- Closes one end of a linear axis's carriage, over a fixed steel strip, and holds the rollers that press the strip down.
- Datum: the table's end face and underside; x outward, z up.
- Table: 150 wide, 16.5 high, with pads 2 higher along both sides. Two ears, 4 thick, reach out to x 12 between y 57.2 and 68 each side, with holes for M3 from below at x 6.5, y ±62.5.
- Roller shaft: 4 × 86, across at x 31.7, z 3.8. Two rollers, 9 × 24, at y ±26, push up with about 20 N.
- Felt wiper, 108 × 8 × 4, just ahead of the rollers, from z −0.9 to 7.1; needs a wall on its outer side, to be glued to.
- Strip: 112 wide, its top at z −0.7 from the rollers outward; inward of them it climbs, to z 3.4 at the table's end. Its end clamp, up to z 2.5, may come 1 under the nose when the axis's buffers are squeezed.
- Dust, up to 4 m/s.
- 600 a year.

Shaft seats, screw bosses and a smooth outside in one light shell call for a moulding, and 600 a year can carry a simple two-plate tool. Everything is therefore shaped to draw along z, with 1° of draft outside.

The ABS shell is 2 thick and 44 long. Its top falls from 16.5 to 9.5 and its sides close in by 20° each. Over the strip the nose is square, so dirt there isn't pushed aside but swept ahead, toward the strip's end. The front is cut away 4 high over the strip's width, which clears the end clamp. The felt is glued to the wall left above, over 3.1 of its height.

Four ribs, 1.1 thick to limit sink marks, hold the roller shaft. Their seats are moulded open, and small ears are then melted over the shaft, narrowing the mouth to 2.4. Two more ribs stop it sliding endways. Bosses standing on the table's ears take threaded inserts, since M3 threads in ABS would wear.

The model, in CadQuery:

```python
"""Ramp cap, as assembled: the ears are melted over the roller shaft.
For the mould, set staked = False: the four inner ribs then have open seats with an ear on each side."""

import math
import cadquery as cq

BODY_W = 150
BODY_H = 61.5
STRIP_W, STRIP_T = 112, 0.3
STRIP_RISE, STRIP_BEND_R, STRIP_ANGLE = 8.5, 100, 10  # its way through the carriage
STRIP_ARC = STRIP_BEND_R + STRIP_T / 2
STRIP_SLOPE_L = (STRIP_RISE - 2 * STRIP_ARC * (1 - math.cos(math.radians(STRIP_ANGLE)))) / math.sin(math.radians(STRIP_ANGLE))
STRIP_RUN = 2 * STRIP_ARC * math.sin(math.radians(STRIP_ANGLE)) + STRIP_SLOPE_L * math.cos(math.radians(STRIP_ANGLE))
TABLE_L = 148
TABLE_Z = BODY_H + 1
TABLE_TOP = 81
PAD_H = 2
TABLE_H = TABLE_TOP - TABLE_Z
DECK_H = TABLE_H - PAD_H
EAR_T = 4
EAR_SCREW = (6.5, 62.5)
ROLLER_L = 24
ROLLER_PLAY = 0.5
PIN_D = 4
PIN_L = 86
LIFT_X = 40
PRESS_X, PRESS_Y, PRESS_D = LIFT_X + STRIP_RUN, 26, 9
PRESS_Z = BODY_H + STRIP_T + PRESS_D / 2
RAMP_L, RAMP_FLAT, RAMP_NOSE_H, RAMP_TAPER, RAMP_CORNER, RAMP_EDGE, RAMP_ROOT, RAMP_RELIEF = 44, 3, 9.5, 20, 8, 1, 0.5, 4
RAMP_WALL, RAMP_RIB, RAMP_DRAFT, RAMP_BOSS_D, RAMP_THROAT, INSERT_HOLE = 2, 1.1, 1, 7.5, 2.4, 6.6
RAMP_RIB_Z, STAKE_W, STAKE_H = 0.5, 1.8, 1


def both_sides(half):
    """Corners given for x > 0, and their mirror image."""
    return half + [(-x, y) for x, y in reversed(half)]


def flared(x, y, z, length, width, height, draft):
    """A rib that starts at z and widens upwards on all four sides."""
    grow = 2 * height * math.tan(math.radians(draft))
    return (
        cq.Workplane("XY", origin=(x, y, z))
        .rect(length, width)
        .workplane(offset=height)
        .rect(length + grow, width + grow)
        .loft()
    )


def largest_top(body):
    """The largest face that looks up."""
    return max(body.faces().vals(), key=lambda f: f.Area() if f.normalAt().z > 0.5 else 0)


def ramp_solid(inset=0.0):
    """The ramp's drafted wedge, or with an inset the room inside it. x = 0 is the table's end."""
    slant, fall = math.radians(RAMP_TAPER), (DECK_H - RAMP_NOSE_H) / (RAMP_L - RAMP_FLAT)
    knee, side = RAMP_FLAT - inset * math.tan(slant / 2), BODY_W / 2 - inset
    nose = (RAMP_L - inset, side - (RAMP_L - inset - knee) * math.tan(slant))
    half = [nose, (knee, side), (-5 if inset else 0, side)]
    corners = half + [(x, -y) for x, y in reversed(half)]
    outline = cq.Sketch().polygon(corners + corners[:1]).vertices(">X").fillet(RAMP_CORNER - inset).reset()
    above = (
        cq.Workplane("XZ")
        .polyline([
            (RAMP_FLAT, DECK_H - inset),
            (RAMP_L + 6, RAMP_NOSE_H - 6 * fall - inset),
            (RAMP_L + 6, DECK_H + 1),
            (RAMP_FLAT, DECK_H + 1),
        ])
        .close()
        .extrude(BODY_W, both=True)
    )
    ramp = cq.Workplane("XY").placeSketch(outline).extrude(DECK_H - inset, taper=RAMP_DRAFT).cut(above)
    edges = [e for e in largest_top(ramp).Edges() if e.Center().x > RAMP_FLAT + 1]
    return ramp.newObject(edges).fillet(RAMP_ROOT if inset else RAMP_EDGE)


staked = True

pin_x, pin_z = PRESS_X - TABLE_L / 2, PRESS_Z - TABLE_Z
cheek = ROLLER_L / 2 + ROLLER_PLAY + RAMP_RIB / 2
seats = [s * (PRESS_Y + t * cheek) for s in (-1, 1) for t in (-1, 1)]
stops = [s * (PIN_L / 2 + 0.3 + RAMP_RIB / 2) for s in (-1, 1)]
screws = [(EAR_SCREW[0], s * EAR_SCREW[1]) for s in (-1, 1)]

# Back wall, screw bosses and ribs
inside = flared(0, 0, RAMP_NOSE_H, 2 * RAMP_WALL, BODY_W, DECK_H - RAMP_NOSE_H, RAMP_DRAFT)
for x, y in screws:
    inside = inside.union(flared(x / 2, y, RAMP_NOSE_H, x, RAMP_RIB, DECK_H - RAMP_NOSE_H, RAMP_DRAFT))
inside = inside.union(
    cq.Workplane("XY", origin=(0, 0, EAR_T))
    .pushPoints(screws)
    .circle(RAMP_BOSS_D / 2)
    .extrude(DECK_H - EAR_T, taper=-RAMP_DRAFT)
)
for y in seats + stops:
    inside = inside.union(flared(pin_x, y, RAMP_RIB_Z, 3 * PIN_D, RAMP_RIB, DECK_H, RAMP_DRAFT / 2))

# Seats for the roller shaft
mouth = [(RAMP_THROAT / 2, 0), (RAMP_THROAT / 2, pin_z)] if staked else [(PIN_D / 2 + 0.05, 0), (PIN_D / 2, pin_z)]
inside = inside.cut(
    cq.Workplane("XZ", origin=(pin_x, 0, pin_z)).circle(PIN_D / 2).extrude(seats[-1] + RAMP_RIB, both=True)
).cut(
    cq.Workplane("XZ", origin=(pin_x, 0, 0))
    .polyline(both_sides(mouth))
    .close()
    .extrude(seats[-1] + RAMP_RIB, both=True)
)

room = ramp_solid(RAMP_WALL).cut(inside)
roots = [e for root in largest_top(room).innerWires() for e in root.Edges()]
room = room.newObject(roots).fillet(RAMP_ROOT)

cap = ramp_solid().cut(room)
if not staked:
    cap = cap.union(
        cq.Workplane("XY", origin=(0, 0, RAMP_RIB_Z - STAKE_H))
        .pushPoints([(pin_x + s * (PIN_D / 2 + 0.05 + STAKE_W / 2), y) for y in seats for s in (-1, 1)])
        .box(STAKE_W, RAMP_RIB, STAKE_H, centered=(True, True, False))
    )

# The nose clears the strip and its clamp
cap = cap.cut(
    cq.Workplane("YZ", origin=(pin_x + 2 * PIN_D, 0, 0))
    .polyline(both_sides([(STRIP_W / 2 + 1.5, 0), (STRIP_W / 2 + 0.5, RAMP_RELIEF)]))
    .close()
    .extrude(RAMP_L - pin_x - 2 * PIN_D)
)

# Insert holes, with a tapered core hole beyond
cap = cap.cut(cq.Workplane("XY", origin=(0, 0, EAR_T)).pushPoints(screws).circle(4 / 2).extrude(INSERT_HOLE))
for x, y in screws:
    core = cq.Solid.makeCone(1.9, 1.7, DECK_H - EAR_T - RAMP_WALL - 0.5, cq.Vector(x, y, EAR_T), cq.Vector(0, 0, 1))
    cap = cap.cut(cq.Workplane(obj=core))

result = cap
```
